On each arm of a spraying drone a motor controller lies in a cast tray, and this part seals the tray's lid against spray, rain and hose water. Measured from the tray's centre, the rim is 127 × 51 mm outside with 7 mm corner radii and a wall about 2 mm wide, one end wall has a 30 mm gap filled level with a rubber plug, and four M3 lid screws stand at (±58.5, ±20.5) inside 5 mm pegs on the lid, which land on the tray and keep the two rims 1.2 mm apart. The lid is a cast aluminium plate 2 mm thick with a lip 3.8 mm deep, and only these four screws hold it. The controller warms the joint, the lid is opened for repairs, and 120,000 are needed a year.

The pegs fix the gap at 1.2 mm, so beside the screws a 2 mm sheet is squeezed by 40% however hard they are driven. I choose soft closed-cell EPDM sponge (ASTM D1056 2A1), which stands heat, weather and water.

A 1.5 mm sheet of solid rubber can't be relied on to seal between the screws. The pegs squeeze it by 20%, at which rubber of 60 Shore A pushes back with about 1 MPa, or 2 N on each millimetre of rim. Over the 117 mm between screws that bows the lid, and the push eases as the lid gives: it comes to rest about 0.12 mm up if its ends are held stiffly and 0.26 mm up if they can tilt, out of a squeeze of 0.3 mm. Midway between the screws that leaves a squeeze of 12% or only 3%. Over the rubber plug, which is 11.5 mm deep and gives way too, the squeeze falls to about 2%. The sponge pushes back with less than 0.1 MPa and bows the lid by less than 0.1 mm, out of a squeeze of 0.8 mm. That leaves at least 35% midway between the screws, and at least 25% over the plug, which gives by up to 0.2 mm more.

The outside follows the rim at 127.2 × 51.2 mm. The window is 122 × 46 mm, which leaves a band 2.6 mm wide that covers the wall with a little to spare.

The window's corners are cut off by 12 mm, so the rubber runs inside the screws and keeps about 2.4 mm between each hole and the electronics. The lid's screw bosses, 7.2 mm across at the rim, press the 1.1 mm next to the hole. Water that creeps down a screw stays outside. The 5 mm holes fit over the pegs and also hold the gasket in place while the lid goes on.

One stroke of a steel-rule die cuts outline, window and holes.

The part in CadQuery (millimetres):

```python
"""Gasket of the motor controller's (ESC's) lid. The tray's centre lies at x = -120, y = 0; z = 0 is the gasket's underside."""

import cadquery as cq

SEAT_WALL = 3
TRAY_FROM = -184
TRAY_TO = -56
TRAY_HALF = 26
TRAY_CORNER = 7
LID_SCREWS = [(x, y) for x in (TRAY_FROM + 5.5, TRAY_TO - 5.5) for y in (5.5 - TRAY_HALF, TRAY_HALF - 5.5)]
ESC_AT = -120
LID_GASKET = 2  # soft closed-cell EPDM sponge (ASTM D1056 2A1), which the lid's pegs let down to 1.2
LID_PEG = 5
INSET = 0.4


def tray_window():
    """The lid gasket's inner corners, which pass inside the screws."""
    long, wide, cut = (TRAY_TO - TRAY_FROM) / 2 - SEAT_WALL, TRAY_HALF - SEAT_WALL, 12
    half = [(long - cut, -wide), (long, cut - wide), (long, wide - cut), (long - cut, wide)]
    return [(ESC_AT + s * x, s * y) for s in (1, -1) for x, y in half]


window = cq.Workplane("XY").polyline(tray_window()).close().extrude(LID_GASKET).edges("|Z").fillet(2)
holes = cq.Workplane("XY").pushPoints(LID_SCREWS).circle(LID_PEG / 2).extrude(LID_GASKET)

result = (
    cq.Workplane("XY")
    .center(ESC_AT, 0)
    .rect(TRAY_TO - TRAY_FROM - 2 * INSET, 2 * (TRAY_HALF - INSET))
    .extrude(LID_GASKET)
    .edges("|Z")
    .fillet(TRAY_CORNER - INSET)
    .cut(window)
    .cut(holes)
)
```
